Design the fixed centre of a flat-faced coolant valve. A ring slides round it and shuts against it; in use it also holds open the poppet of the mating half.

Measured back from the valve face, where your part must end flush:
- The ring has a 7 mm bore to 3.47 mm, with a lead-in from 7.5 mm over its first 0.6 mm, then a seat sloping 30° from the face's plane, down to a 6.2 mm throat. The seat must stop the ring here, and the joint must be sealed until the ring is 1.6 mm back.
- A web starts at 28.2 mm, with a 3.2 mm reamed hole 1.2 mm deep, then M3 through to 33.2 mm. Flow ports begin at 4.3 mm diameter.
- The mating nose has a 7 mm bore with a seal land 2.2 mm long, and stands 7 mm in when locked. Coolant must pass your part there.

Keep 20 mm² open through the throat. With the valve shut at 60 bar, ring and pressure together push the part forward with 596 N. Inhibited glycol, in aluminium surroundings. It must come out from the front for new seals. We build 5,000 a year.

The head is 6.9 mm across and 3.5 mm long. When locked, its full edge stands 3.5 mm inside the nose, 1.3 mm past the seal land, so coolant can pass. A groove with a 5.4 mm floor holds a 1 mm cord O-ring, squeezed 20% in the ring's bore. The cone behind the head matches the ring's seat and stops it.

A 3 mm rod leaves 23 mm² in the throat. It widens to a 4.2 mm shoulder, which seats on the web just inside the ports. A short 3.12 mm pilot centres the stem, and M3 holds it. The thread relief, 2.3 mm across, is the weakest section: 596 N on 4.2 mm² is 143 MPa, below the 240 MPa or so at which 6061-T6 yields.

That alloy also avoids a galvanic pair with the web. The stem is turned from bar with pilot, shoulder and head in one chucking, so that the head runs true. A socket for a 2 mm hex key is broached in the face, and the part is hard anodised. The socket holds a little coolant at each parting.

The part in CadQuery (millimetres):

```python
"""Stem."""

from math import radians, tan
import cadquery as cq

GLAND = 0.8
GLAND_W = 1.3
PLAY = 0.1  # of the valve's fits; the anodising takes half
WEB_AT, WEB_T = 15, 5  # the web that holds the stem, from the front of the hex on the valve's housing
REGISTER_D = 3.2
FACE_AT = -13.2  # the valve face, from the front of the same hex
RING_BORE = 7
HEAD_L, HEAD_EDGE, SEAT_ANGLE, ROD_D = 3.5, 0.4, 30, 3
INNER_SEAL_AT = 1.7  # its O-ring is stretched on, and seals until the ring is 1.6 mm back
SOCKET_AF, SOCKET_L, SOCKET_HOLE_D, SOCKET_HOLE_L = 2.05, 2, 2.1, 2.4  # for a 2 mm hex key: an ISO 4762 socket once it is anodised
SHOULDER_D, SHOULDER_L, SHOULDER_RAMP = 4.2, 0.8, 1.5
STEM_PILOT_D, STEM_PILOT_L = REGISTER_D - 0.08, 0.8
STEM_THREAD = 3
STEM_RELIEF_D = 2.3
STEM_RELIEF_W = 0.7
STEM_SHOULDER, STEM_TIP = WEB_AT - FACE_AT, (STEM_THREAD - STEM_RELIEF_D) / 2
STEM_RELIEF_AT, STEM_L = STEM_SHOULDER + STEM_PILOT_L, STEM_SHOULDER + WEB_T + STEM_TIP
HEAD_D = RING_BORE - PLAY
INNER_SEAL_D = RING_BORE - 2 * GLAND


def on_seat(d):
    """A point of the cone behind the stem's head, on which the valve ring shuts."""
    return d, HEAD_L + (HEAD_D - d) / 2 * tan(radians(SEAT_ANGLE))


STEM_HEAD = [
    (HEAD_D - 2 * HEAD_EDGE, 0), (HEAD_D, HEAD_EDGE),
    (HEAD_D, INNER_SEAL_AT), (INNER_SEAL_D, INNER_SEAL_AT),
    (INNER_SEAL_D, INNER_SEAL_AT + GLAND_W), (HEAD_D, INNER_SEAL_AT + GLAND_W),
    on_seat(HEAD_D), on_seat(ROD_D)]
STEM_FOOT = [
    (ROD_D, STEM_SHOULDER - SHOULDER_L - SHOULDER_RAMP), (SHOULDER_D, STEM_SHOULDER - SHOULDER_L), (SHOULDER_D, STEM_SHOULDER),
    (STEM_PILOT_D, STEM_SHOULDER), (STEM_PILOT_D, STEM_RELIEF_AT),
    (STEM_RELIEF_D, STEM_RELIEF_AT), (STEM_RELIEF_D, STEM_RELIEF_AT + STEM_RELIEF_W),
    (STEM_THREAD, STEM_RELIEF_AT + STEM_RELIEF_W),
    (STEM_THREAD, STEM_L - STEM_TIP), (STEM_RELIEF_D, STEM_L)]
STEM_INSIDE = [(0, STEM_L), (0, SOCKET_HOLE_L), (SOCKET_HOLE_D, SOCKET_HOLE_L), (SOCKET_HOLE_D, 0)]

stem = (
    cq.Workplane("XZ")
    .polyline([(d / 2, z) for d, z in STEM_HEAD + STEM_FOOT + STEM_INSIDE])
    .close()
    .revolve(360, (0, 0, 0), (0, 1, 0))
)
socket = (
    cq.Workplane("XY")
    .polygon(6, SOCKET_AF, circumscribed=True)
    .extrude(SOCKET_L)
    .rotate((0, 0, 0), (0, 0, 1), 30)
)

result = stem.cut(socket)
```
